- Pulls the moving end of a cable chain along with a gantry's bridge.
- Origin: centre of the chain's end screws, on the chain's upper face. x points to the bridge, y along the travel, z up.
- Chain end: 140 mm wide in x, M6 inserts at x = ±25, y = 0, screwed from above.
- Plug coupling: also 140 mm wide, with its top at z = 0 and M6 inserts at x = ±25, y = 70.
- Bridge: an upright edge at x = 110, from z = 100 to 128, with M8 threads at y = 10 and 80, z = 114.
- Load: about 100 N of chain and cables hanging down, and 70 N along y in a hard stop (both estimates).
- Hands come near it when cables are changed.
- 40 a year.

Chain and coupling need a level face, the bridge an upright one 110 mm away. One bent angle gives both, without a weld. It is laser-cut from 6 mm S235 and bent once with a 9 mm inner radius.

The level leg starts at x = −70 and covers the chain's full width. It is 108 mm long in y, from −14 to 94, so that it reaches both pairs of M6 screws and both M8 screws. The upright leg rises to z = 128, level with the top of the bridge's edge, and puts its two 9 mm holes on the edge's middle.

At the bend the hanging load gives 100 x 110 / (108 x 6² / 6) = 17 MPa, so strength is ample. The M8 screws sit 70 mm apart to resist the pull along y. Tumbling takes the sharpness off the cut edges.

The part in build123d (millimetres):

```python
"""Tow arm."""

import math
from collections import namedtuple
from build123d import *

Thread = namedtuple("Thread", "pitch core clear sink head key")
METRIC = {5: Thread(0.8, 4.2, 5.5, 10, 8.5, 4), 6: Thread(1, 5, 6.6, 11, 10, 5), 8: Thread(1.25, 6.8, 9, 15, 13, 6),
          10: Thread(1.5, 8.5, 11, 18, 16, 8), 12: Thread(1.75, 10.2, 13.5, 20, 18, 10),
          16: Thread(2, 14, 17.5, 26, 24, 14), 20: Thread(2.5, 17.5, 22, 33, 30, 17)}
LEAD_IN = 0.5
KNOCK_OUT = {8: 5, 10: 6.6}  # the hole behind a dowel's shoulder, which vents it and takes a drift
FLOAT = 2  # how far a screw and its washer can shift each way in a floating hole
DOWEL_SLOT_RUN, DOWEL_SLOT_PLAY = 2, 0.04  # the room of a dowel in its slot, along y and across
Holes = namedtuple("Holes", "kind size spots face depth sink fine", defaults=(0, 0))
COUNTERBORED = "sunk", "floating"
Sheet = namedtuple("Sheet", "thickness outline flanges holes hem", defaults=(0,))


def level(z):
    return Plane.XY.offset(z)


def grid(xs, ys):
    return [(x, y) for x in xs for y in ys]


def pair(distance, middle=0):
    return [middle - distance / 2, middle + distance / 2]


def oblong(x0, x1, y0, y1):
    return [(x0, y0), (x1, y0), (x1, y1), (x0, y1)]


def tap_drill(holes):
    return holes.size - holes.fine if holes.fine else METRIC[holes.size].core


def clear_size(holes):
    return METRIC[holes.size].clear if holes.kind != "floating" else holes.size + 2 * FLOAT


def sink_size(holes):
    return METRIC[holes.size].sink if holes.kind != "floating" else 2 * (holes.size + FLOAT)


def drilled_depth(holes):
    return holes.depth + 3 * METRIC[holes.size].pitch


SPAN = 2660
TUBE = 200
COLUMN_LENGTH = 1405
BASE_T = 20
CAP_T = 27
CAP_Z = BASE_T + COLUMN_LENGTH
RUNWAY_Z = CAP_Z + 2 * CAP_T
RUNWAY_TOP = RUNWAY_Z + TUBE
Guide = namedtuple("Guide", "width height pitch screw sink sink_d block_w block_l total floor holes thread seal")
SIZE_30 = Guide(28, 26, 80, 8, 12, 14, 60, 70, 45, 6, 40, 10, 13)  # profile rail 30, square block
RAIL_PAD_T = 10
PLATE_T = 28
SADDLE_W = 250
SADDLE_Z = RUNWAY_TOP + RAIL_PAD_T + SIZE_30.total
FOOT_Z = SADDLE_Z + PLATE_T
CHAIN_R = 85
CHAIN_H = 44
X_CHAIN_W = 140
END_SCREWS = pair(50)
CHAIN_OUT = 2 * CHAIN_R + CHAIN_H
COUPLING_OFF = 70
TRAY_T = 2
ARM_T = 6
HEM_R = 2
X_CHAIN_X = -SPAN / 2 - 235
X_TRAY_Z = 1418
TOW_SCREWS = pair(70, 45)


def bend_radius(thickness):
    return 1.5 * thickness


def knee(thickness):
    return bend_radius(thickness) + thickness


def outside(x):
    """The outer face of a flange that looks along x: its spots are (y, z) where x is positive."""
    return Plane((x, 0, 0), (0, math.copysign(1, x), 0), (x, 0, 0))


TOW_Z, TOW_REACH = X_TRAY_Z + TRAY_T + CHAIN_OUT, -SPAN / 2 - SADDLE_W / 2 - X_CHAIN_X
TOW_ARM = Sheet(ARM_T, oblong(-X_CHAIN_W / 2, TOW_REACH - knee(ARM_T), -14, 94), {1: FOOT_Z - TOW_Z},
                [Holes("clear", 8, grid(TOW_SCREWS, [SADDLE_Z + PLATE_T / 2 - TOW_Z]), outside(TOW_REACH), ARM_T),
                 Holes("clear", 6, grid(END_SCREWS, [0, COUPLING_OFF]), level(ARM_T), ARM_T)])
BELOW = (Align.CENTER, Align.CENTER, Align.MAX)


def dowel_slots(holes):
    for lead_in, depth, taper in ((0, holes.depth, 0), (LEAD_IN, LEAD_IN, 45)):
        with BuildSketch(holes.face) as mouth, Locations(*holes.spots):
            SlotCenterToCenter(DOWEL_SLOT_RUN, holes.size + DOWEL_SLOT_PLAY + 2 * lead_in, rotation=90)
        extrude(mouth.sketch, amount=-depth, taper=taper, mode=Mode.SUBTRACT)


def drill(*patterns):
    """Cuts hole patterns into the part being built."""
    for holes in patterns:
        if holes.kind == "slot":
            dowel_slots(holes)
            continue
        radius = holes.size / 2
        with Locations(*[holes.face.location * Pos(*spot) for spot in holes.spots]):
            if holes.kind in COUNTERBORED:
                CounterBoreHole(clear_size(holes) / 2, sink_size(holes) / 2, holes.sink, holes.depth)
            elif holes.kind == "dowel":
                CounterBoreHole(KNOCK_OUT[round(holes.size)] / 2, radius, holes.sink, holes.depth)
                with Locations((0, 0, -holes.sink)):
                    Cone(radius / 2, radius, 0.3 * radius, align=BELOW, mode=Mode.SUBTRACT)
            else:
                radius = METRIC[holes.size].clear / 2 if holes.kind == "clear" else radius
                Cylinder(radius, holes.depth, align=BELOW, mode=Mode.SUBTRACT)
            if holes.kind == "blind":
                Cylinder(tap_drill(holes) / 2, drilled_depth(holes), align=BELOW, mode=Mode.SUBTRACT)
            if holes.kind in ("ream", "dowel"):
                Cone(radius, radius + LEAD_IN, LEAD_IN, align=BELOW, mode=Mode.SUBTRACT)


def cut_edges(part, thickness):
    """The square edges round both sides of a bent piece."""
    def is_square(edge):
        first, second = (face.normal_at(edge @ 0.5) for face in part.faces() if edge in face.edges())
        return abs(first.dot(second)) < 0.1
    return [edge for edge in part.edges() if is_square(edge) and not math.isclose(edge.length, thickness)]


sheet = TOW_ARM
edge_break = 0

t, inner, outer = sheet.thickness, bend_radius(sheet.thickness), knee(sheet.thickness)
with BuildPart() as piece:
    with BuildSketch():
        Polygon(*sheet.outline, align=None)
    extrude(amount=t)
    for edge, height in sheet.flanges.items():
        start, end = Vector(sheet.outline[edge]), Vector(sheet.outline[edge + 1])
        along = (start - end).normalized()
        with BuildSketch(Plane(end, Vector(0, 0, 1).cross(along), along)):
            with BuildLine():
                RadiusArc((0, 0), (outer, outer), -outer)
                if sheet.hem:
                    crown, lip = height - HEM_R - t, inner - 2 * HEM_R
                    Line((outer, outer), (outer, crown))
                    CenterArc((inner - HEM_R, crown), HEM_R + t, 0, 180)
                    Polyline((lip - t, crown), (lip - t, crown - sheet.hem), (lip, crown - sheet.hem), (lip, crown))
                    CenterArc((inner - HEM_R, crown), HEM_R, 0, 180)
                    Line((inner, crown), (inner, outer))
                else:
                    Polyline((outer, outer), (outer, height), (inner, height), (inner, outer))
                RadiusArc((inner, outer), (0, t), inner)
                Line((0, t), (0, 0))
            make_face()
        extrude(amount=(start - end).length, dir=along)
    if edge_break:
        chamfer(cut_edges(piece.part, t), edge_break)
    drill(*sheet.holes)

result = piece.part
```
